A drilling head slides across a bridge on two rails. This beam carries the rails between the bridge's uprights.

Datum: middle of the lower edge of the rails' face; x right, y rear, z up.
- Uprights: inner faces at x = ±380. Screw holes for M8 at y = 12.5; left z = 30, 105, 180; right z = 15, 55, 145, 185. Reamed 8 mm holes, 12 deep, at left z = 65, 145 and right z = 35, 165.
- Rails at z = 28 and 178, M5 screws every 60 from x = -330 to 330.
- Drilling pushes up with 980 N at y = -187, anywhere within x = ±275. Up to 0.2 mm of lift at the bit is acceptable.
- Sensor brackets stand at z = 200: M4, y = 15, x = -285, 248 and 285, each ±8.
- Behind: M4 for a cable trough at x = -300, 0, 300, z = 144; M4 for a junction box at x = 102, 198, z = 175; M5 earth at x = 320, z = 55.

120 a year.

Twist governs. The thrust acts about 200 mm ahead of the beam's middle, which is 196 N m. At mid-span half goes to each end, and a 25 x 200 mm section turns by about 0.5 mrad. That lifts the bit 0.1 mm, half of what is allowed.

A box tube would be stiffer but would need machined end plates. S235 flat bar on edge takes every thread directly. It is sawn a few millimetres too long and its ends are milled square to 760 mm, because the uprights are clamped against them and must stand square to the rails. Both sides are milled, the rails' side last, so that the rails lie on one flat face.

The rail threads are 13 mm deep from the front and those behind are 8 mm, all blind.

M8 threads in the ends are 17 mm deep, three on the left and four on the right. Each end also has two 7.98 mm seats, 10 mm deep, for pressed-in pins that enter the uprights' reamed holes. The pins set height and angle, and the screws carry the load by clamping.

The part in CadQuery (millimetres):

```python
"""Beam. The origin is at the middle of the lower edge of the rails' face."""

import cadquery as cq

SIDES = (-1, 1)


def row(count, step):
    return [(k - (count - 1) / 2) * step for k in range(count)]


pitch = {3: 0.5, 4: 0.7, 5: 0.8, 6: 1, 8: 1.25, 10: 1.5, 12: 1, 16: 1.5, 20: 1}
dowel_seat = 7.98  # reamed under size for the pressed end of an 8 m6 dowel
lead_in = 0.5
bridge_earth = (320, 1060)
rail_pitch = 60
y_rail_holes = row(12, rail_pitch)
y_rail_zs = (1033, 1183)
sensor_holes = [(-8, 15), (8, 15)]
y_sensor_xs = (-285, 248, 285)
bridge_w = 820
upright_t = 30
upright_z1 = 1205
span = bridge_w - 2 * upright_t
beam_t, beam_h = 25, 200
beam_z0 = upright_z1 - beam_h
beam_screw_zs = {-1: (1035, 1110, 1185), 1: (1020, 1060, 1150, 1190)}  # by side, -1 left and 1 right; on the right their heads clear the head's screw drive, which is bolted to the upright's outer face
beam_dowel_zs = {-1: (1070, 1150), 1: (1040, 1170)}  # by side: round dowel, diamond pin
y_trough_z = 1128
y_trough_screw_xs = row(3, 300)
trough_screw_h = 21
junction_at, junction_holes = (150, 1180), [(-48, 0), (48, 0)]


def bore(body, d, face, points, depth):
    """A fitting bore with its lead-in."""
    return body.copyWorkplane(face).pushPoints(points).cskHole(d, d + 2 * lead_in, 90, depth)


def tap(body, m, face, points, depth):
    """A blind thread, and the tap drill's run-on below it."""
    body = body.copyWorkplane(face).pushPoints(points).hole(m, depth)
    drill_d = round(m - pitch[m] + 0.01, 1)
    return body.copyWorkplane(face).pushPoints(points).hole(drill_d, depth + 2 * pitch[m])


def around(centre, holes):
    return [(centre[0] + a, centre[1] + b) for a, b in holes]


# the beam's faces, each with its normal outwards
front = cq.Workplane("XZ")
rear = cq.Workplane("ZX", origin=(0, beam_t, 0))  # points are (z, x)
top = cq.Workplane("XY", origin=(0, 0, beam_h))

beam = cq.Workplane("XY").box(span, beam_t, beam_h, centered=(True, False, False))
beam = tap(beam, 5, front, [(x, z - beam_z0) for x in y_rail_holes for z in y_rail_zs], 13)
for s in SIDES:
    end = cq.Workplane(cq.Plane(origin=(s * span / 2, beam_t / 2, 0), xDir=(0, s, 0), normal=(s, 0, 0)))
    beam = tap(beam, 8, end, [(0, z - beam_z0) for z in beam_screw_zs[s]], 17)
    beam = bore(beam, dowel_seat, end, [(0, z - beam_z0) for z in beam_dowel_zs[s]], 10)
beam = tap(beam, 4, top, [(x + a, b) for x in y_sensor_xs for a, b in sensor_holes], 8)
beam = tap(beam, 5, rear, [(bridge_earth[1] - beam_z0, bridge_earth[0])], 8)
beam = tap(beam, 4, rear, [(y_trough_z + trough_screw_h - beam_z0, x) for x in y_trough_screw_xs], 8)
beam = tap(beam, 4, rear, [(z - beam_z0, x) for x, z in around(junction_at, junction_holes)], 8)

result = beam
```
